Air lines on a chemical pump leave its ports sideways, and this part turns the air through a right angle. Take the port's face and axis as datum.
- Ports are threaded Rp1/4. The part must seal in whatever direction it is aimed.
- Two ports on a pump head are 50 mm apart. With one part in place, pointing at right angles to the line between them, the other must still turn full circle.
- It may stand up to 30 mm off the face.
- Its outlet takes a G1/4 connector with a 12 mm stud. The connector seals with an 11 x 2 mm O-ring in a 14.2 mm bore, 4.5 mm deep.
- The line has a 4 mm bore and carries up to 5 bar of dry air.
- Acid fumes; no metal. 1,800 a year.

Aiming decides the inlet thread. A parallel thread with a shoulder is tight in only one direction, while an R1/4 taper with PTFE tape tightens wherever it is pointed. The body stays 3 to 5 mm off the port's face to leave room for that.

A parallel stud of 13.16 mm would miss this: with no shoulder or ring to seal it, its thread would leak. So the stud has the 1 in 16 taper of R1/4: 12.8 mm across at the tip, 13.16 mm at 6 mm from the tip and 13.3 mm at the relief. It is hand-tight with the body 6 mm off the face, and one to two turns more, at 1.34 mm each, leave it 3 to 5 mm off; further turns could split a plastic port. With the 19 mm block that is up to 24 mm, within the 30 mm allowed.

The block is 22 mm wide and 19 mm thick, and its outlet face is 34 mm from the stud's axis. Its far corners swing at 35.7 mm. The side of the neighbour is 50 − 11 = 39 mm away, so it clears by 3 mm.

The outlet has the G1/4 thread, the 14.2 mm ring bore and a 60° cone that leads the O-ring in. The thickness leaves 2.4 mm beside the ring bore. A 5 mm hole up the stud meets a 4 mm hole from the outlet, both drilled straight. I mill it from polypropylene and turn the stud; the upper edges, except the one at the outlet, are rounded to 4 mm.

The part in OpenSCAD (millimetres):

```openscad
// Elbow. z = 0 is the underside of the block, 3 to 5 mm off the port's face once the stud is tight; the stud points down the port's axis.

$fn = 96;
eps = 0.01;

EDGE = 0.5;
G14 = [13.16, 1.337];  // diameter, pitch
AIR_STUD = 12;
TAPER = 1 / 16;  // of the stud, R1/4
GAUGE_L = 6;  // from the stud's tip to where it has the thread's full diameter
AIRWAY_D = 5;
GLAND_D = 14.2;
GLAND_DEPTH = 4.5;
LEAD_IN = 60;  // the cone that leads an O-ring into its bore
AIR_BORE = 4;
NECK_W = 4.5;
ELBOW_W = 22;
ELBOW_T = 19;
ELBOW_L = 34;
ELBOW_EDGE = 4;

function round1(x) = round(10 * x) / 10;

// The tap drill.
function core(thread) = round1(thread[0] - thread[1]);

// Width and depth of the groove in which an outside thread ends.
function relief(thread) = [min(round(2 * thread[1]), NECK_W), round1(0.8 * thread[1])];

// How deep a hole is tapped and drilled for a stud of that length.
function depths(thread, length) =
    let (spare = round1(1.5 * thread[1] + 0.1))
    [length + spare, length + 2 * spare];

// Radius of a taper thread at a distance from its tip.
function taper_r(thread, distance) = (thread[0] + TAPER * (distance - GAUGE_L)) / 2;

// An outside taper thread below z = 0, from its chamfered tip to its relief.
module stud(thread, length) {
    width = relief(thread)[0];
    depth = relief(thread)[1];
    r = thread[0] / 2;
    rotate_extrude()
        polygon([
            [0, -length],
            [taper_r(thread, 0) - depth, -length],
            [taper_r(thread, depth), depth - length],
            [taper_r(thread, length - width), -width],
            [r - depth, -width],
            [r - depth, eps],
            [0, eps]
        ]);
}

module drill(d, depth) {
    translate([0, 0, -depth])
        cylinder(d = d, h = depth + eps);
}

module tap(thread, length) {
    tapped = depths(thread, length)[0];
    drilled = depths(thread, length)[1];
    drill(core(thread), drilled);
    drill(thread[0], tapped);
}

module ring_bore(d, depth) {
    slope = tan(LEAD_IN / 2);
    lead = EDGE / slope;
    drill(d, depth);
    translate([0, 0, -lead])
        cylinder(r1 = d / 2, r2 = d / 2 + EDGE + eps * slope, h = lead + eps);
}

module air_port() {
    tap(G14, AIR_STUD);
    ring_bore(GLAND_D, GLAND_DEPTH);
}

// Half of the elbow's cross section, with its rounded top edge.
module half_section() {
    hull() {
        square([ELBOW_W / 2, ELBOW_T - ELBOW_EDGE]);
        square([ELBOW_W / 2 - ELBOW_EDGE, ELBOW_T]);
        translate([ELBOW_W / 2 - ELBOW_EDGE, ELBOW_T - ELBOW_EDGE])
            circle(ELBOW_EDGE);
    }
}

module body() {
    hull() {
        rotate_extrude()
            half_section();
        translate([0, ELBOW_L, 0])
            rotate([90, 0, 0])
                linear_extrude(ELBOW_L)
                    for (side = [0, 1])
                        mirror([side, 0])
                            half_section();
    }
}

difference() {
    union() {
        body();
        stud(G14, AIR_STUD);
    }
    translate([0, 0, -AIR_STUD])
        rotate([0, 180, 0])
            drill(AIRWAY_D, AIR_STUD + ELBOW_T / 2 + AIRWAY_D / 2);
    translate([0, ELBOW_L, ELBOW_T / 2])
        rotate([-90, 0, 0]) {
            air_port();
            drill(AIR_BORE, ELBOW_L);
        }
}
```
